A steel jaw is pushed inward by a sloping track that slides over its back. We want a replaceable sliding face between the two, and it must run for years without grease.

The jaw's back is flat, 29 mm wide and 79 mm long, and can be drilled and tapped. A guide slot up to 9 mm wide opens through its first 6 mm at the jaw's thick end. The track's flat is 25 mm wide; beyond that its sides curve up toward the jaw with a 10 mm radius. The gap between the jaw's back and the track is 3 mm. The track slides 35 mm lengthwise at each stroke, slowly, about 2,000 times a year.

The load square to the face is 123 kN in normal work and 168 kN at the overload setting. The track then covers only the first 69 mm of the jaw's back, measured from the jaw's thick end. Friction should be near 0.05. Grit and damp can reach it. Yearly need: 3,200.

Low friction without grease points to a dry bearing plate: 3 mm of S355 steel with a PTFE-based sliding face. It is laser-cut flat, under fume extraction because burnt PTFE gives off toxic fumes, then drilled and countersunk.

I make it 24.6 mm wide. That leaves 0.2 mm a side on the track's flat, so the plate doesn't ride up the curved edges. It is 70 mm long, with 2 mm corner radii. Set 7 mm from the jaw's thick end, clear of the guide slot, it has 62 mm of its length under the track at full load. Less the two countersinks, about 1,450 mm² carry: 85 MPa in normal work and 116 MPa at the overload setting.

Two M3 countersunk screws, 10 and 46 mm from the end nearer the jaw's thick end, hold it, so a worn plate can be changed. The countersinks are 7.3 mm wide, which sets the screw heads about 0.3 mm below the face. That depth is also the wear limit, if the PTFE-based layer is at least as thick, within the plate's 3 mm. A thinner layer bares the steel first. How fast the face wears has to be tested.

The part in FreeCAD (millimetres):

```python
"""Slope plate. x runs from its end nearer the jaw's thick end, which lies 7 mm from that thick end; the face at z = 3 slides."""

import FreeCAD as App
import Part
from FreeCAD import Vector

M3_FREE = 3.4
PAD_T = 3
PAD_W = 25
PAD_L = 70
PAD_SCREWS = (10, 46)
PAD_SINK = 7.3


width = PAD_W - 0.4
plate = Part.makeBox(PAD_L, width, PAD_T, Vector(0, -width / 2, 0))
upright = [e for e in plate.Edges if abs(e.tangentAt(e.FirstParameter).z) > 0.99]
plate = plate.makeFillet(2, upright)

# 90 degree countersinks, so each cone is as deep as its radius
for x in PAD_SCREWS:
    hole = Part.makeCylinder(M3_FREE / 2, PAD_T + 2, Vector(x, 0, -1))
    sink = Part.makeCone(0, PAD_SINK / 2, PAD_SINK / 2, Vector(x, 0, PAD_T - PAD_SINK / 2))
    plate = plate.cut(hole).cut(sink)

result = plate
Part.show(result)
```
